This part joins a drone's folding rear arm to its frame. One design must serve left and right.

Datum: centre of the joint face; x outward along the arm, z along the hinge pin.
- Frame wall at x = −26: M6 bolts at y = ±13, z = ±34; 5 mm locating pins at y = 0, z = ±34.
- Hinge pin, 10 mm, at x = 0, y = 42. The arm's knuckle with its bushes is 40 mm long; pin head and nut bear at z = ±30.
- The knuckle, 11 mm in radius, stands on a plate 14 mm thick, which swings through the fork with it.
- The arm's buttress, 16 mm wide, meets the joint face up to z = ±38.
- The arm's rib, 16 mm wide, lands on the fold stop. Its outer edge starts at y = 47 at the joint face and leans in by 3° along the arm.
- A 10 mm latch stud stands out toward −y at x = −10.5, y = −36, z = 0.
- A 6.5 mm sensor lies along y at x = −16.3, z = 15.7.
- A 17 mm loom and a 10 mm hose pass through the middle.
- The arm folds 132° and must stop there.
- Flight moment about y: 250 N·m. Rain and pesticide. 40,000 a year.

A broken root loses the aircraft, so I forge it in 6061 and age it to T6. Milling and reaming are kept to the faces and holes that set the fit.

The moment is taken at the ends of a buttress, 13 mm wide at the joint face, at z = ±38: 250/0.038 = 6.6 kN, of which the pin carries about half. Two fork cheeks, each 9.9 mm thick, hold the pin. The bearing pressure is 3,300/(2 × 10 × 9.9) = 17 MPa. The fork is milled to 40.2 mm, which leaves the knuckle 0.2 mm.

A flange, 7 mm thick under the bolt heads, spreads the load on the wall. The cable way through the middle tapers from 43 to about 40 mm, so that the forging die draws out. Beyond the pin the flange runs on as a toe, on which the folded arm lands.

The latch stud's hole is reamed to 9.97 mm for a press fit. Turned over about the arm's axis, the same piece serves the other side.

The body and the buttress rise from the flange, and meet each other, in fillets of 3 mm. Over sharp inside corners the metal would lap in forging, and a crack would start there. At the fork's end the flange's edge, 1.6 mm from the body, cuts the fillet short.

The buttress stands only 0.5 mm from the 10 mm bolt heads, and its fillet would stand 1.1 mm high under their edges. So the four bolt seats are spot-faced to 11 mm across at x = −19, with a cutter of 0.5 mm corner radius. The flange is forged 7.8 mm thick, which gives that cutter 0.8 mm to clean up. Where it bites into the fillets it leaves a corner of only 0.5 mm. That corner is cut and not lapped, but it is the sharpest beside the bolts: look there first for cracks.

The part in FreeCAD (millimetres):

```python
"""Rear hinge root."""

import math
import FreeCAD as App
import Part
from FreeCAD import Vector

SIDES = (-1, 1)  # left, right
ARM_SWEEP = 42
ARM_RISE = -3
ARM_ROLL = 11
ARM_TOE = 20
PIN_Y = 42
PIN_D = 10
KNUCKLE_R = 11
FORK_GAP = 20.1
FORK_HALF = 30
ROOT_LENGTH = 26
ROOT_FLANGE = 7
WAY_D = 42
ROOT_BOLTS = [(y, z) for y in (-13, 13) for z in (-34, 34)]
SOCKET_PLATE = 14
HEEL_Y = 5
FORGE_DRAFT = 3
FORGE_STOCK = 0.8  # on the flange's outer face
FORGE_FILLET = 3
ROOT_PINS = [(0, z) for _, z in ROOT_BOLTS[:2]]
ROOT_PIN_D = 5
ROOT_PIN_SEAT = 8
BUTTRESS_TOP = 38
LATCH_Y = -36
LATCH_STUD = -10.5
STUD_D = 10
SENSOR_AT = (-16.3, 15.7)
SENSOR_D = 6.5
X, Y, Z = Vector(1, 0, 0), Vector(0, 1, 0), Vector(0, 0, 1)


def sin(degrees):
    return math.sin(math.radians(degrees))


def tan(degrees):
    return math.tan(math.radians(degrees))


def fold_angle():
    """The fold that lays the arm parallel to the drone's length, seen from above."""
    frame = App.Rotation(Z, 90 - ARM_SWEEP) * App.Rotation(Y, -ARM_RISE) * App.Rotation(X, ARM_ROLL)
    return round(math.degrees(math.atan2(frame.multVec(X).y, -frame.multVec(Y).y)), 1)


def outline(points, x, radius=0):
    """A wire at x through corners (y, z) or (y, z, own radius), with its corners rounded."""
    corners, edges, turns = [Vector(x, p[0], p[1]) for p in points], [], []
    for k, corner in enumerate(corners):
        r = points[k][2] if len(points[k]) > 2 else radius
        if not r:
            turns.append((corner,))
            continue
        back = (corners[k - 1] - corner).normalize()
        ahead = (corners[(k + 1) % len(corners)] - corner).normalize()
        half = math.degrees(back.getAngle(ahead)) / 2
        turns.append((corner + back * (r / tan(half)),
                      corner + (back + ahead).normalize() * (r / sin(half) - r),
                      corner + ahead * (r / tan(half))))
    for k, turn in enumerate(turns):
        if len(turn) > 1:
            edges.append(Part.Arc(*turn).toShape())
        edges.append(Part.LineSegment(turn[-1], turns[(k + 1) % len(turns)][0]).toShape())
    return Part.Wire(edges)


def inset(points, by):
    """The corners of a polygon whose edges have moved inward."""
    count, corners = len(points), [Vector(p[0], p[1], 0) for p in points]
    hand = math.copysign(1, sum(corners[k - 1].cross(corners[k]).z for k in range(count)))
    normals = [Z.cross(corners[(k + 1) % count] - corners[k]).normalize() * hand for k in range(count)]
    moved = []
    for k, corner in enumerate(corners):
        a, b = normals[k - 1], normals[k]
        turn = a.cross(b).z
        radius = [max(r - by, 0.5) if r else 0 for r in points[k][2:]]
        moved.append((corner.x + by * (b.y - a.y) / turn, corner.y + by * (a.x - b.x) / turn, *radius))
    return moved


def both_sides(half):
    return half + [(p[0], -p[1], *p[2:]) for p in reversed(half)]


def oblong(x0, x1, y0, y1):
    return [(x0, y0), (x1, y0), (x1, y1), (x0, y1)]


def prism(points, start, end, radius=0, draft=0):
    """The outline carried along x from start to end; with draft it narrows toward the end."""
    first = outline(points, start, radius)
    if not draft:
        return Part.Face(first).extrude(X * (end - start))
    lean = abs(end - start) * tan(draft)
    last = outline(inset(points, lean), end, radius and max(radius - lean, 0.3))
    return Part.makeLoft([first, last], True, True)


def cutter_track(a, b, d, start, end):
    """What an end mill sweeps between two points (y, z)."""
    a, b = Vector(start, *a), Vector(start, *b)
    ahead = (b - a).normalize() * (d / 2)
    side = X.cross(ahead)
    track = Part.Wire([
        Part.LineSegment(a + side, b + side).toShape(),
        Part.Arc(b + side, b + ahead, b - side).toShape(),
        Part.LineSegment(b - side, a - side).toShape(),
        Part.Arc(a - side, a - ahead, a + side).toShape(),
    ])
    return Part.Face(track).extrude(X * (end - start))


def bore(at, along, d, depth):
    """A hole from its mouth inward."""
    return Part.makeCylinder(d / 2, depth + 1, Vector(*at) - along, along)


ROOT_BORES = ([bore((ROOT_FLANGE - ROOT_LENGTH, y, z), -X, 6.6, ROOT_FLANGE + 3) for y, z in ROOT_BOLTS]
              + [bore((-ROOT_LENGTH, y, z), X, ROOT_PIN_D, ROOT_PIN_SEAT + 2) for y, z in ROOT_PINS]
              + [bore((SENSOR_AT[0], LATCH_Y, SENSOR_AT[1]), Y, SENSOR_D + 0.1, 30),
                 bore((0, PIN_Y, FORK_HALF), -Z, PIN_D + 0.02, 2 * FORK_HALF + 5),
                 bore((LATCH_STUD, LATCH_Y, 0), Y, STUD_D - 0.03, 20)])
HINGE_CUTTER = 10
SEAT_CUTTER, SEAT_CORNER = 11, 0.5  # spot-faces the bolt seats
ROOT_TRACKS = ([((LATCH_Y - HINGE_CUTTER / 2, -36), (LATCH_Y - HINGE_CUTTER / 2, 36), -ROOT_LENGTH - 0.5)]
               + [((64, side * (FORK_HALF + HINGE_CUTTER / 2)), (31, side * (FORK_HALF + HINGE_CUTTER / 2)), -KNUCKLE_R) for side in SIDES])
FORK_POCKET = (PIN_Y - KNUCKLE_R - 5, -SOCKET_PLATE - 4.5)  # inner end and floor of the fork


def bolt_seat(y, z):
    """What the spot-facing cutter takes from the flange and the fillets, to make room for a bolt's head."""
    floor = ROOT_FLANGE - ROOT_LENGTH
    seat = Part.makeCylinder(SEAT_CUTTER / 2, 5, Vector(floor, y, z), X)
    rim = [e for e in seat.Edges if abs(e.CenterOfMass.x - floor) < 0.01]
    return seat.makeFillet(SEAT_CORNER, rim)


def root_toe():
    """The fold stop, on which the arm's rib lands; the leaning pin keeps the folded arm there by its weight."""
    heel = (App.Placement(Vector(0, PIN_Y, 0), App.Rotation(Z, fold_angle()))
            * App.Placement(Vector(0, HEEL_Y, 0), App.Rotation(Z, -FORGE_DRAFT)))
    toe = prism(oblong(PIN_Y, PIN_Y + ARM_TOE, -16, 16), -ROOT_LENGTH, ROOT_FLANGE + FORGE_STOCK - ROOT_LENGTH, 4, FORGE_DRAFT)
    return toe.cut(Part.makeBox(100, 100, 100, Vector(-50, -100, -50)).transformed(heel.toMatrix()))


def root_forging():
    back, shoulder = -ROOT_LENGTH, ROOT_FLANGE + FORGE_STOCK - ROOT_LENGTH
    flange = both_sides([(-39, 25), (-20, 42), (20, 42), (PIN_Y + KNUCKLE_R + 3, 34, 3)])
    body = both_sides([(-38, 22, 3), (-22, 27.5, 12), (22, 27.5, 8), (28, 32, 3), (PIN_Y + KNUCKLE_R + 1, 32, 2)])
    part = prism(oblong(-60, 80, -60, 60), back - 1, shoulder)  # room for whole fillets, which the flange's outline then trims
    part = part.fuse(prism(body, shoulder, 0, draft=FORGE_DRAFT)).removeSplitter()
    buttress = prism(oblong(-7.5, 7.5, -BUTTRESS_TOP - 1, BUTTRESS_TOP + 1), shoulder, 0, 3, FORGE_DRAFT)
    part = part.fuse(buttress).removeSplitter()
    foot = [e for e in part.Edges if e.Length < 100 and all(abs(v.X - shoulder) < 0.01 for v in e.Vertexes)]
    corners = [e for e in part.Edges if abs(e.CenterOfMass.y) < 8 and abs(e.CenterOfMass.z) < 28]  # between body and buttress
    part = part.makeFillet(FORGE_FILLET, foot + corners)
    part = part.common(prism(flange, back, 1, 7, FORGE_DRAFT))
    part = part.fuse(root_toe()).removeSplitter()
    knuckle = Part.makeCylinder(KNUCKLE_R - 0.1, 80, Vector(0, PIN_Y, 40), -Z)
    knuckle = knuckle.common(prism(oblong(20, 64, -31, 31), 0, KNUCKLE_R + 1, draft=FORGE_DRAFT))
    part = part.fuse(knuckle).removeSplitter()
    way_r = (WAY_D + 1) / 2
    return part.cut(Part.makeCone(way_r, way_r - ROOT_LENGTH * tan(FORGE_DRAFT), ROOT_LENGTH, Vector(0, 0, 0), -X))  # cable way


part = root_forging()
part = part.cut(prism(oblong(FORK_POCKET[0], 70, -FORK_GAP, FORK_GAP), FORK_POCKET[1], 20, HINGE_CUTTER / 2))
for a, b, floor in ROOT_TRACKS:
    part = part.cut(cutter_track(a, b, HINGE_CUTTER, floor, 20))
for y, z in ROOT_BOLTS:
    part = part.cut(bolt_seat(y, z))
for tool in ROOT_BORES:
    part = part.cut(tool)

result = part
Part.show(result)
```
